Floor of the robot's turret. Datum: slewing axis, x forward, y left, mm.

Below:
- Turning ring, 268 outside, 210 bore: eight M8 screws from beneath on a 244 circle, first at 0°. On that circle, 10 mm dowels, 9 proud, at 67.5° and 247.5°.
- A 20.05 mm spigot on the axis.
- A cable, coming from the axis to x −94, y 0. A standing ring lies 6 below the floor, from radius 75 to 105, and must not rub it.

Above:
- Two feet, 96 × 30, at y ±164: M8 screws at x ±18.
- Shoulder mount, M8 threads: x −52, −30, 70, 92; y 38.5.
- Balancer stay, M6 threads: x 67, 85, 103, 121; y 65.
- Bracket, M5 screws: x −128; y 36, −64.
- Hood, M5 screws: x −118; y 80, −108.

Loads: 1,750 N m overturning, 900 N m slewing. Outdoors. 12 a year.

Everything meets this piece on two flat faces, so a flat plate does the job: 6061-T6, 12 mm thick, laser-cut, then milled, drilled and tapped from below in one clamping, and anodised. A drilling jig would not do, as the cable's groove and the dowel's slot are blind and need a mill.

Overturning pulls the worst ring screw with 4 × 1,750 / (8 × 0.244) = 3.6 kN, which is modest for M8 in a thread of 11 mm. Slewing puts 900 / 0.244 = 3.7 kN on each dowel.

One dowel enters a close hole, the other a slot that points to the first. This fixes centre and angle without asking for an exact distance between them.

The mount and stay are screwed from below with countersunk heads, which leaves the underside flat over the ring. A groove 7 mm deep in the underside leads the cable over the standing ring to a slot. The groove is open below and does not hold the cable up: left loose, it would sag and rub on the ring, only 6 mm below. So the cable is drawn up into the groove and bonded in with neutral-cure silicone, of a paste that does not run down onto the ring. It is put in from above through the slot, and the cable is held up until it has set. The silicone closes all round the cable, and so holds even insulation to which it does not stick, such as PTFE. To change the cable, it is cut out.

The outline, 380 × 358 mm, reaches just to the outer edges of the feet and cuts the corners off.

The model, in FreeCAD:

```python
"""Turret base. One of the slewing ring's dowels locates it in a hole; the other clocks it in a slot that points to the first."""

import math
import FreeCAD as App
import Part
from FreeCAD import Vector

UP = Vector(0, 0, 1)
DOWN = Vector(0, 0, -1)
CLEAR = {3: 3.4, 4: 4.5, 5: 5.5, 6: 6.6, 8: 9, 10: 11}
TURRET_X = -50
BASE_T = 12
OUTER_BOLTS = (244, 8, 0)
OUTER_DOWELS = (244, 2, 67.5)
RING_DOWEL = (10, 20)
DOWEL_SEAT, DOWEL_SLOT = RING_DOWEL[0] + 0.03, (13, RING_DOWEL[0] + 0.05, 9.5)  # slip fits; the slot's length, width and depth
SLEEVE_SPIGOT = 20
TURRET_BASE = [(190, 45, 60), (135, 137, 10), (95, 137, 10), (70, 179, 10), (-70, 179, 10), (-160, 118, 30), (-190, 45, 60)]
SHOULDER_X = -30
SHOULDER_AHEAD = SHOULDER_X - TURRET_X
MOUNT_Y, MOUNT_T, MOUNT_FEET = 31, 15, (-72, -50, 50, 72)
CHEEK_W = 179
FOOT_SCREWS = (-18, 18)
STAY_Y, STAY_T, STAY_FEET = 59, 12, (47, 65, 83, 101)
HOOD_X = -118
HOOD_Y = -14
HOOD_SCREWS = [(0, -94), (0, 94)]
MOUNT_SCREWS = [(SHOULDER_AHEAD + x, MOUNT_Y + MOUNT_T / 2) for x in MOUNT_FEET]
STAY_SCREWS = [(SHOULDER_AHEAD + x, STAY_Y + STAY_T / 2) for x in STAY_FEET]
BRACKET_FEET = [(-128, HOOD_Y + y) for y in (-50, 50)]
TURRET_WAY = (-103, -84, -7, 7)


def moved(points, to):
    return [(x + to[0], y + to[1]) for x, y in points]


def circle_of(bolts):
    d, count, first = bolts
    angles = [math.radians(first + 360 * k / count) for k in range(count)]
    return [(d / 2 * math.cos(a), d / 2 * math.sin(a)) for a in angles]


def level(points, z):
    return [Vector(p[0], p[1], z) for p in points]


def mirrored(points):
    """One half of an outline and its mirror image, with y turned round."""
    return points + [(x, -y, r) for x, y, r in reversed(points)]


def outline(points, z=0):
    """A closed outline. The third number is the corner's radius."""
    corners = []
    for before, p, after in zip(points[-1:] + points[:-1], points, points[1:] + points[:1]):
        here, radius = Vector(p[0], p[1], z), p[2]
        a = (Vector(before[0], before[1], z) - here).normalize()
        b = (Vector(after[0], after[1], z) - here).normalize()
        half = a.getAngle(b) / 2
        back = radius / math.tan(half)
        crest = here + (a + b).normalize() * (radius / math.sin(half) - radius)
        corners.append((here + a * back, crest, here + b * back))
    edges = []
    for (start, crest, end), following in zip(corners, corners[1:] + corners[:1]):
        edges.append(Part.Arc(start, crest, end).toShape())
        edges.append(Part.LineSegment(end, following[0]).toShape())
    return Part.Face(Part.Wire(edges))


def oblong(x0, x1, y0, y1, radius, z=0):
    return outline([(x0, y0, radius), (x1, y0, radius), (x1, y1, radius), (x0, y1, radius)], z)


def slot(length, width):
    x, r = (length - width) / 2, width / 2
    edges = [
        Part.LineSegment(Vector(-x, -r, 0), Vector(x, -r, 0)),
        Part.Arc(Vector(x, -r, 0), Vector(x + r, 0, 0), Vector(x, r, 0)),
        Part.LineSegment(Vector(x, r, 0), Vector(-x, r, 0)),
        Part.Arc(Vector(-x, r, 0), Vector(-x - r, 0, 0), Vector(-x, -r, 0)),
    ]
    return Part.Face(Part.Wire([e.toShape() for e in edges]))


def holes(points, d, depth, out=UP):
    """Holes whose mouths lie at the points and open toward out."""
    return [Part.makeCylinder(d / 2, depth, p, out * -1) for p in points]


def countersunk(points, size, depth, out=UP):
    heads = [Part.makeCone(1.12 * size, size / 2, 0.62 * size, p, out * -1) for p in points]
    return holes(points, CLEAR[size], depth, out) + heads


locating, clocking = circle_of(OUTER_DOWELS)
base = outline(mirrored(TURRET_BASE)).extrude(Vector(0, 0, -BASE_T))

cuts = holes(level(circle_of(OUTER_BOLTS) + [(x, s * (CHEEK_W - 15)) for x in FOOT_SCREWS for s in (-1, 1)], 0), 8, BASE_T)
cuts += countersunk(level(MOUNT_SCREWS, -BASE_T), 8, BASE_T, DOWN)
cuts += countersunk(level(STAY_SCREWS, -BASE_T), 6, BASE_T, DOWN)
cuts += holes([Vector(0, 0, 0)], SLEEVE_SPIGOT, BASE_T)
cuts += holes(level([locating], 0), DOWEL_SEAT, BASE_T)

clocking_slot = slot(*DOWEL_SLOT[:2]).extrude(Vector(0, 0, DOWEL_SLOT[2]))
clocking_slot.Placement = App.Placement(Vector(clocking[0], clocking[1], -BASE_T), App.Rotation(UP, OUTER_DOWELS[2]))
cuts.append(clocking_slot)

cuts.append(oblong(*TURRET_WAY, 6).extrude(Vector(0, 0, -BASE_T)))  # the cable from the axis comes up here, inside the hood
cuts.append(oblong(TURRET_WAY[0], -56, *TURRET_WAY[2:], 6, -BASE_T).extrude(Vector(0, 0, 7)))  # silicone holds the cable up in it, off the ring
cuts += holes(level(BRACKET_FEET, 0), 5, BASE_T)
cuts += holes(level(moved(HOOD_SCREWS, (HOOD_X, HOOD_Y)), 0), 5, BASE_T)

result = base.cut(cuts).removeSplitter()
Part.show(result)
```
